Please design the block that holds a motorised prosthetic thumb and lets it swing 90° about an M3 bolt.

The bolt's axis is X, pointing to the fingertips; Z points to the back of the hand, and the origin lies on the axis. A 12 mm friction washer bears on the block's rear face at x = −11, and 7 mm spring washers on its front face at x = 6. They squeeze it with 600 N. A bracket's flat roof lies 8.5 mm above the axis, and the block must turn under it.

The thumb's base has a back face 17.6 mm wide and 12 mm high. It seats on a plane through (0, 0, −8), with the thumb pointing forward and 55° down. At that point the base has a pilot, 3 mm across and 1.5 mm long, and 4.5 mm to each side an M2 tapped hole. A 3 mm stop pin must stand 3 mm out of the rear face at z = −5. The thumb can load its seat with 1.4 N·m. Quantity: 100 a year.

The block joins a squeezed swivel to a slanted seat, in very little room. I mill it from 7075: the side profile first, then the bores, with the slanted holes drilled on an angle plate.

- It is 15 mm wide and its top is 3.5 mm above the axis. The top corner therefore swings at √(7.5² + 3.5²) = 8.3 mm, just under the 8.5 mm roof.
- The slanted face is about 13 mm long, so it backs nearly all of the 12 mm height of the thumb's base.
- The pilot hole is 2 mm deep, 0.5 mm more than the pilot, so the base seats on its face.
- Two M2 screws come from behind. Their heads sink in 4 mm bores that leave 2 mm of metal under them. The bores pass the 3.1 mm bolt hole with a wall of 0.95 mm, the thinnest place in the block.
- The stop pin is a dowel pressed 5 mm into the rear face.

CAD program (build123d, mm):

```python
"""Thumb carrier."""

import math
from build123d import *

FAR = 200  # a cut that goes right through
M2_CLEAR = 2.2
MODULE = 0.6
WHEEL_TEETH = 25
WORM_PITCH_D = 7
WHEEL_R = MODULE * WHEEL_TEETH / 2
KEY_AT = (-6.2, -1)
MOTOR_Z = WHEEL_R + WORM_PITCH_D / 2
HOUSING_HALF = 6
HOUSING_BOTTOM = MOTOR_Z - HOUSING_HALF
BASE_BACK = -11.5
BASE_TOP = HOUSING_BOTTOM
BASE_SCREW_Y, BASE_SCREW_Z, PILOT_D, PILOT_LENGTH = 4.5, KEY_AT[1], 3, 1.5
SHEET = 2
THUMB_LEAN = 55
CARRIER_REAR, CARRIER_FRONT, CARRIER_HALF, CARRIER_TOP, CARRIER_SEAT = -11, 6, 7.5, 3.5, -8
BASE_GRIP, HEAD_BORE = SHEET, 4
BOLT_HOLE = 3.1
STOP_R = 5
STOP_D = 3
STOP_DEPTH = 5
ALONG_X, AGAINST_X = Rot(0, 90, 0), Rot(0, -90, 0)  # these turn a piece's Z that way
DOWNWARD = Rot(180, 0, 0)
THUMB_ON_CARRIER = Pos(0, 0, CARRIER_SEAT) * Rot(0, THUMB_LEAN, 0) * DOWNWARD * Pos(-BASE_BACK, 0, -BASE_SCREW_Z)
UP = (Align.CENTER, Align.CENTER, Align.MIN)


def outline(corners):
    """A polygon; a third number at a corner is its radius."""
    with BuildSketch() as sketch:
        with BuildLine():
            Polyline(*[c[:2] for c in corners], close=True)
        make_face()
        for corner in corners:
            if len(corner) > 2 and corner[2]:
                fillet(sketch.vertices().sort_by_distance((*corner[:2], 0))[0], corner[2])
    return sketch.sketch


def across(profile, half=FAR):
    """A side profile, drawn in X and Z, as a solid that reaches half to each side."""
    return Solid.extrude(Plane.XZ.offset(half) * profile.face(), (0, 2 * half, 0))


def base_holes(knuckle):
    """Place and diameter of the pilot hole and the two screw holes behind a finger base; Z points away from the base."""
    return [(knuckle * Pos(BASE_BACK, y, BASE_SCREW_Z) * AGAINST_X, d)
            for y, d in ((0, PILOT_D), (BASE_SCREW_Y, M2_CLEAR), (-BASE_SCREW_Y, M2_CLEAR))]


def carrier_profile():
    """The slanted face under it carries the thumb's base."""
    heel = (THUMB_ON_CARRIER * Pos(BASE_BACK, 0, BASE_TOP)).position
    toe = CARRIER_SEAT + CARRIER_FRONT / math.tan(math.radians(THUMB_LEAN))
    return outline([(CARRIER_REAR, CARRIER_SEAT, 1), (heel.X, heel.Z, 1), (CARRIER_FRONT, toe),
                    (CARRIER_FRONT, CARRIER_TOP), (CARRIER_REAR, CARRIER_TOP, 1)])


(pilot, _), *screws = base_holes(THUMB_ON_CARRIER)
with BuildPart() as carrier:
    add(across(carrier_profile(), CARRIER_HALF))
    with Locations(ALONG_X):
        Hole(BOLT_HOLE / 2)
    with Locations(Pos(CARRIER_REAR, 0, -STOP_R) * AGAINST_X):
        Hole(STOP_D / 2, STOP_DEPTH)  # H7, for an m6 dowel
    with Locations(pilot):
        Hole(PILOT_D / 2, PILOT_LENGTH + 0.5)
    for place, d in screws:
        with Locations(place):
            Hole(d / 2)
        with Locations(place * Pos(0, 0, BASE_GRIP)):
            Cylinder(HEAD_BORE / 2, FAR, align=UP, mode=Mode.SUBTRACT)

result = carrier.part
```
